We need the piece that closes the back of a servo motor, carries its rear bearing and houses its feedback. Take z rearward from the seam with the housing, y up.

Housing: bore 78.4, free for 6 mm in front of the seam, and for 16 mm within 45 across; M3 threads at (±20.8, ±37); 2.5 mm dowel at (16.2, -38.5). Bearing 35 x 11 from z -13, sliding, a 1.7 mm wave spring behind it; 213 N across. Resolver 37 across from z 3, its clamp on M3 threads at (±21.75, ±10.14), z 17.8. A power header, 15.1 x 7.8, passes at 56°, its middle at radius 28.65, a sensor sleeve at -75°, radius 25.6. Cable connector on top at y 40.5, z 13, M3 screws on a 19.8 square; its leads pass through a bush 17 across, with a rim 18.2 x 0.9; its earth lead needs an M4 thread inside. Cover at z 32, its spigot 71.92 across and 5 long with an O-ring, M3 screws at (±25.2, 31.5) and (±13, -36.8), ears to pry at (0, ±37).

IP64, about 115 °C inside, 5,000 a year.

One web does most of the work: the bearing pocket is on its front, the resolver's seat on its back. The shape has many bosses and openings and is needed 5,000 times a year, so it is die cast in A380.

Spigot and bearing seat are turned in one chucking, because their common axis sets the rotor's place. The spigot is 78.32 across and has an O-ring groove. The bearing bore is 35.02, so the outer ring slides under the wave spring. A second groove in it takes an O-ring that keeps the ring from creeping round.

Two cast windows, 10 x 17.4 and 9 x 12, let the header and the sleeve through. The top land is 58.5 wide; on the round barrel alone the upper cover screws would break out of the side. The long M3 holes are cored from both ends and drilled through at 3.4. Two shallow notches in the rear face let a blade under the cover.

The model, in build123d:

```python
"""Rear shield. Here z runs back from the motor's mounting face, so the seam, the brief's z 0, is at z 113."""

import math
from build123d import *

FRAME = 84
BARREL_R = 42.5
LAND_W = 51
SEAM_Z = 113
SPIGOT_D = 78.4
DRAFT = 0.5  # of the long outer faces
CORE_DRAFT = 1
BOSS_DRAFT = 2.5
STOCK = 0.5  # on cast faces that are machined
NOSE, CAST_R = 0.5, 0.8  # radii in turned and in cast corners
SHIELD_SCREWS = [(sx * 20.8, sy * 37) for sy in (1, -1) for sx in (1, -1)]
DOWEL_AT = (16.2, -38.5)
DOWEL_D = 2.5
DOWEL_L = 8
DOWEL_SUNK = 5
EARTH_TAP = (4, 0.7, 5.7, 6.8)
FOOT_TAP = (3, 0.5, 5.5, 6.4)
SMALL_TAP = (3, 0.5, 6.8, 8)
REAR_BEARING, REAR_BEARING_Z = (15, 35, 11, 21.4), 100  # 6202
WAVE_H = 1.7
SHIELD_RING = (75, 2)
SQUEEZE, GROOVE_SPREAD = 0.2, 4 / 3  # of a cord
COVER_LEAD_IN = (0.5, 1.4)
CREEP_RING, CREEP_SQUEEZE = (35, 1.5), 0.12  # greased; keeps the rear outer ring from turning and lets the wave spring slide it
SLIP = 0.08
SENSOR_ANGLE = -75
PHASE_ANGLE = 56
SHIELD_END, BLOCK_W, LUG_W, LUG_EDGES = 145, 58.5, 35, (2.2, 1)
REAR_EDGE, BLOCK_CHAMFER, BLOCK_CHAMFER_Y = 1.8, 1.2, 32
WEB_Z, SPIGOT_Z, SPIGOT_BORE, HUB_D, HUB_HOLE = 116, 107, 70, 43.4, 28
ROOM_D, COVER_SEAT_D, COVER_SPIGOT_L = 71, 72, 5
WINDOWS = [(PHASE_ANGLE, 28.6, (10, 17.4)), (SENSOR_ANGLE, 27.2, (9, 12))]  # for phase header and sensor lead: angle, radius, size
PRY_W, PRY_DEPTH, PRY_Y = 8, 1.2, 37.4  # notches for a blade under two ears of the cover, outside its O-ring
RESOLVER_D = 37
RESOLVER_L = 16
RESOLVER_SEAT_Z = 123
RESOLVER_END = WEB_Z + RESOLVER_L
RESOLVER_SLOT = (6.2, 0.8)
POST_R, POST_ANGLE, POST_D, CLAMP_PINCH = 24, 25, 7, 0.4
POSTS = [(sx * POST_R * math.cos(math.radians(POST_ANGLE)), sy * POST_R * math.sin(math.radians(POST_ANGLE))) for sy in (1, -1) for sx in (1, -1)]
CLAMP_Z = RESOLVER_END - RESOLVER_SLOT[1] - CLAMP_PINCH
LUG_AT, LUG_Z, LUG_BOSS_D, LUG_RIB_W = (-20.5, 22.5), 128, 9, 6  # inner earth point, clear of the cover's seat
FOOT_RIB_W, FOOT_RIB_Y = 6, 32.4  # under the connector's screws
COVER_SCREWS = [(25.2, 31.5), (-25.2, 31.5), (13, -36.8), (-13, -36.8)]
M3_CLEAR, REAR_CORE, FRONT_CORE = 3.4, (3, 2.6, 9), (4.4, 3.6, 18)  # the long holes are cored from both ends (mouth, end, depth) and drilled through
CONNECTOR_Z, PAD_Y, PAD_W, PAD_CORNER, LEAD_WAY_D = 126, 40.5, 27, 3.2, 17.2
BUSH_SEAT = (18.5, 1)
FOOT_PITCH = 19.8
FOOT_SCREWS = [(sx * FOOT_PITCH / 2, sy * FOOT_PITCH / 2) for sy in (-1, 1) for sx in (-1, 1)]
ABOVE = (Align.CENTER, Align.CENTER, Align.MIN)
BELOW = (Align.CENTER, Align.CENTER, Align.MAX)


def slope(degrees):
    return math.tan(math.radians(degrees))


def inset(z):
    """How far the draft has taken the outer faces in at z."""
    return z * slope(DRAFT)


def outline(points):
    """A face through points (x, y), or (x, y, radius) where the corner is round."""
    with BuildSketch(mode=Mode.PRIVATE) as sketch:
        with BuildLine():
            Polyline([p[:2] for p in points], close=True)
        make_face()
        for x, y, radius in (p for p in points if len(p) == 3):
            fillet(sketch.vertices().sort_by_distance((x, y, 0))[0], radius)
    return sketch.sketch


def section(points):
    """A half section through points (r, z), ready to revolve about z."""
    return Plane.XZ * outline(points)


def bore(points):
    """The section of all that lies between a profile and the axis."""
    return section([(0, points[0][1]), *points, (0, points[-1][1])])


def drafted(sketch, amount, degrees):
    """A sketch raised along z, with sides that lean in."""
    foot = sketch.bounding_box().min.Z
    with BuildPart(mode=Mode.PRIVATE) as prism:
        extrude(sketch, amount=amount, dir=(0, 0, 1))
        draft([f for f in prism.faces() if abs(f.normal_at().Z) < 0.5], Plane.XY.offset(foot), degrees)
    return prism.part


def drilled(d, depth):
    """The profile of a blind hole with a 140 degree point, going down from z = 0."""
    return [(d / 2, 1), (d / 2, -depth), (0, -depth - d / 2 * slope(20))]


def tapped_hole(tap):
    d, pitch, thread, depth = tap
    with BuildPart(mode=Mode.PRIVATE) as hole:
        revolve(section([(0, 0), (d / 2, 0), (d / 2, -thread), ((d - pitch) / 2, -thread), *drilled(d - pitch, depth)[1:]]), Axis.Z)
    return hole.part


def groove(ring, seat_d):
    """Root radius and width of the groove in a spigot for an O-ring."""
    return seat_d / 2 - (1 - SQUEEZE) * ring[1], round(GROOVE_SPREAD * ring[1], 1)


def top_plane(x, y, z):
    """A plane through a point, facing up."""
    return Plane((x, y, z), x_dir=(1, 0, 0), z_dir=(0, 1, 0))


def barrel_outline(z, top_w, side_w, edge):
    """The round barrel with its four lands."""
    half, radius = FRAME / 2 - inset(z), BARREL_R - inset(z)
    low_w = LAND_W - 2 * inset(z)
    with BuildSketch(mode=Mode.PRIVATE) as sketch:
        Circle(radius)
        Rectangle(2 * half, 2 * half, mode=Mode.INTERSECT)
        Rectangle(2 * half, side_w)
        Rectangle(top_w, half, align=(Align.CENTER, Align.MIN))
        Rectangle(low_w, half, align=(Align.CENTER, Align.MAX))
        fillet([v for v in sketch.vertices() if math.hypot(v.X, v.Y) > radius + 0.1], edge[0])
        fillet([v for v in sketch.vertices() if abs(math.hypot(v.X, v.Y) - radius) < 1e-4], edge[1])
    return sketch.sketch


SPRING_SEAT_Z = REAR_BEARING_Z + REAR_BEARING[2] + WAVE_H
COVER_SPIGOT_Z = SHIELD_END - COVER_SPIGOT_L
SHIELD_RING_Z = SEAM_Z - 3.4
CREEP_RING_Z = REAR_BEARING_Z + REAR_BEARING[2] / 2
CREEP_GROOVE = (REAR_BEARING[1] / 2 + (1 - CREEP_SQUEEZE) * CREEP_RING[1], GROOVE_SPREAD * CREEP_RING[1])  # root radius, width
SHIELD_SPIGOT = [((SPIGOT_D - SLIP) / 2 - 0.5, SPIGOT_Z), ((SPIGOT_D - SLIP) / 2, SPIGOT_Z + 0.5), ((SPIGOT_D - SLIP) / 2, SEAM_Z, NOSE), (FRAME * 0.62, SEAM_Z)]
SHIELD_BEARING_BORE = [  # the outer ring slides in it
    (REAR_BEARING[1] / 2 + 0.5, REAR_BEARING_Z), (REAR_BEARING[1] / 2 + 0.01, REAR_BEARING_Z + 0.5), (REAR_BEARING[1] / 2 + 0.01, SPRING_SEAT_Z, NOSE),
    (HUB_HOLE / 2, SPRING_SEAT_Z), (HUB_HOLE / 2, WEB_Z + STOCK)]
SHIELD_RESOLVER_BORE = [(RESOLVER_D / 2 + 0.7, RESOLVER_SEAT_Z), (RESOLVER_D / 2 + 0.01, RESOLVER_SEAT_Z - 0.7), (RESOLVER_D / 2 + 0.01, WEB_Z, NOSE), (HUB_HOLE / 2, WEB_Z)]
SHIELD_COVER_BORE = [
    (COVER_SEAT_D / 2 + COVER_LEAD_IN[0], SHIELD_END), (COVER_SEAT_D / 2, SHIELD_END - COVER_LEAD_IN[1]), (COVER_SEAT_D / 2, COVER_SPIGOT_Z - 0.5, NOSE), (FOOT_RIB_Y, COVER_SPIGOT_Z - 0.5)]


def shield_casting():
    """The rear shield as it leaves the die, which parts at the seam."""
    seam, rear, spigot, hub = SEAM_Z - STOCK, SHIELD_END + STOCK, SPIGOT_Z - STOCK, REAR_BEARING_Z - STOCK
    bearing, resolver = REAR_BEARING[1] / 2 - STOCK, RESOLVER_D / 2 - STOCK
    with BuildPart(mode=Mode.PRIVATE) as casting:
        add(drafted(Pos(0, 0, seam) * barrel_outline(seam, BLOCK_W, LUG_W, LUG_EDGES), rear - seam, DRAFT))
        fillet(casting.edges().group_by(Axis.Z)[-1], REAR_EDGE)
        with BuildSketch(Plane.XZ.offset(-BLOCK_CHAMFER_Y)):  # the block's two front edges
            with Locations([(side * BLOCK_W / 2, seam) for side in (1, -1)]):
                RegularPolygon(BLOCK_CHAMFER + STOCK, 4)
        extrude(amount=-FRAME / 2, mode=Mode.SUBTRACT)
        revolve(bore([(SPIGOT_D / 2 + STOCK - 0.1, spigot), (SPIGOT_D / 2 + STOCK + 0.1, seam)]), Axis.Z)
        revolve(section([(HUB_D / 2 - 0.2, spigot), (HUB_D / 2, SEAM_Z, CAST_R), (SPIGOT_BORE / 2, SEAM_Z, CAST_R), (SPIGOT_BORE / 2 + 0.4, spigot)]), Axis.Z, mode=Mode.SUBTRACT)
        revolve(bore([(HUB_D / 2 - 0.4, hub), (HUB_D / 2 - 0.2, spigot)]), Axis.Z)
        revolve(section([(HUB_D / 2 - 0.2, rear), (HUB_D / 2 - 0.2, RESOLVER_SEAT_Z), (HUB_D / 2, WEB_Z, CAST_R), (ROOM_D / 2 - 0.3, WEB_Z, CAST_R), (ROOM_D / 2 + 0.2, rear)]), Axis.Z, mode=Mode.SUBTRACT)
        revolve(bore([(bearing + 0.1, hub), (bearing - 0.3, SPRING_SEAT_Z - STOCK, CAST_R), (HUB_HOLE / 2 - STOCK, SPRING_SEAT_Z - STOCK), (HUB_HOLE / 2 - STOCK - 0.2, WEB_Z + STOCK),
                      (resolver - 0.2, WEB_Z + STOCK, CAST_R), (resolver + 0.1, RESOLVER_SEAT_Z), (HUB_D / 2, RESOLVER_SEAT_Z), (HUB_D / 2, rear)]), Axis.Z, mode=Mode.SUBTRACT)
        for places, d, top in ((POSTS, POST_D - 0.6, CLAMP_Z + STOCK), ([LUG_AT], LUG_BOSS_D - 1, LUG_Z + STOCK)):  # posts for the resolver's clamp, earth boss
            with Locations([(x, y, WEB_Z - STOCK) for x, y in places]):
                Cone(d / 2 + (top - WEB_Z) * slope(BOSS_DRAFT), d / 2, top - WEB_Z + STOCK, align=ABOVE)
        with BuildSketch(Plane.XY.offset(WEB_Z - STOCK)):  # ties the earth boss to the wall
            with Locations(Location(LUG_AT, math.degrees(math.atan2(*LUG_AT[::-1])))):
                Rectangle(LUG_BOSS_D - 2, LUG_RIB_W, align=(Align.MIN, Align.CENTER))
        extrude(amount=LUG_Z - WEB_Z, taper=CORE_DRAFT)
        with BuildSketch(Plane.XY.offset(WEB_Z - STOCK)):  # ribs that take the connector's screws
            with Locations([(side * FOOT_PITCH / 2, FOOT_RIB_Y) for side in (1, -1)]):
                RectangleRounded(FOOT_RIB_W + 1, 5, 1.5, align=(Align.CENTER, Align.MIN))
        extrude(amount=COVER_SPIGOT_Z - WEB_Z + STOCK, taper=1)
        with BuildSketch(Plane.XY.offset(WEB_Z + 1)):
            for angle, radius, size in WINDOWS:
                with PolarLocations(radius, 1, start_angle=angle):
                    RectangleRounded(*size, 1.5)
        extrude(amount=SEAM_Z - WEB_Z - 2, taper=CORE_DRAFT, mode=Mode.SUBTRACT)
        with BuildSketch(Plane.XY.offset(rear)):  # pry notches
            with PolarLocations(PRY_Y, 2, start_angle=90):
                RectangleRounded(PRY_W, PRY_W, 1, align=(Align.MIN, Align.CENTER))
        extrude(amount=-PRY_DEPTH - STOCK, taper=BOSS_DRAFT, mode=Mode.SUBTRACT)
        with Locations([(x, y, rear) for x, y in SHIELD_SCREWS]):
            Cone(REAR_CORE[1] / 2, REAR_CORE[0] / 2, REAR_CORE[2], align=BELOW, mode=Mode.SUBTRACT)
        with Locations([(x, y, seam) for x, y in SHIELD_SCREWS]):
            Cone(FRONT_CORE[0] / 2, FRONT_CORE[1] / 2, FRONT_CORE[2], align=ABOVE, mode=Mode.SUBTRACT)
        with Locations((*DOWEL_AT, seam)):  # wide enough for a cast hole's scatter
            Cone(DOWEL_D / 2 + 0.4, DOWEL_D / 2 + 0.25, DOWEL_L - DOWEL_SUNK + 2 * STOCK, align=ABOVE, mode=Mode.SUBTRACT)
    return casting.part


rim, front = SHIELD_SPIGOT[-1][0], REAR_BEARING_Z - 2 * STOCK
root, width = groove(SHIELD_RING, SPIGOT_D)
with BuildPart() as shield:
    add(shield_casting())
    revolve(section([(0, front), (0, REAR_BEARING_Z), (HUB_D / 2 + 1, REAR_BEARING_Z), (HUB_D / 2 + 1, SPIGOT_Z), *SHIELD_SPIGOT, (rim, front)]), Axis.Z, mode=Mode.SUBTRACT)
    revolve(bore(SHIELD_BEARING_BORE), Axis.Z, mode=Mode.SUBTRACT)
    revolve(bore(SHIELD_RESOLVER_BORE[:-1]), Axis.Z, mode=Mode.SUBTRACT)
    revolve(bore([(rim, SHIELD_END + 2 * STOCK), (rim, SHIELD_END), *SHIELD_COVER_BORE[:-1]]), Axis.Z, mode=Mode.SUBTRACT)
    with BuildSketch(Plane.XZ):
        with Locations((root, SHIELD_RING_Z)):
            Rectangle(SHIELD_RING[1], width, align=(Align.MIN, Align.CENTER))
        with Locations((CREEP_GROOVE[0], CREEP_RING_Z)):
            Rectangle(CREEP_RING[1], CREEP_GROOVE[1], align=(Align.MAX, Align.CENTER))
    revolve(axis=Axis.Z, mode=Mode.SUBTRACT)
    with Locations([(x, y, SEAM_Z) for x, y in SHIELD_SCREWS]):
        Cylinder(M3_CLEAR / 2, SHIELD_END - SEAM_Z, align=ABOVE, mode=Mode.SUBTRACT)
    with Locations([(x, y, CLAMP_Z) for x, y in POSTS]):  # the posts end short, so that the clamp is sprung over the resolver
        Cylinder(POST_D / 2, 1, align=ABOVE, mode=Mode.SUBTRACT)
        add(tapped_hole(SMALL_TAP), mode=Mode.SUBTRACT)
    with Locations((*LUG_AT, LUG_Z)):
        Cylinder(LUG_BOSS_D / 2, 1, align=ABOVE, mode=Mode.SUBTRACT)
        add(tapped_hole(EARTH_TAP), mode=Mode.SUBTRACT)
    with Locations([(x, y, SHIELD_END) for x, y in COVER_SCREWS]):
        add(tapped_hole(SMALL_TAP), mode=Mode.SUBTRACT)
    with BuildSketch(top_plane(0, PAD_Y, CONNECTOR_Z)):  # the connector's seat
        RectangleRounded(PAD_W, PAD_W, PAD_CORNER)
    extrude(amount=1, mode=Mode.SUBTRACT)
    with Locations(top_plane(0, PAD_Y, CONNECTOR_Z)):
        Cylinder(LEAD_WAY_D / 2, PAD_Y - FOOT_RIB_Y + STOCK, align=BELOW, mode=Mode.SUBTRACT)
        Cylinder(BUSH_SEAT[0] / 2, BUSH_SEAT[1], align=BELOW, mode=Mode.SUBTRACT)
        with Locations(FOOT_SCREWS):
            add(tapped_hole(FOOT_TAP), mode=Mode.SUBTRACT)

result = shield.part
```
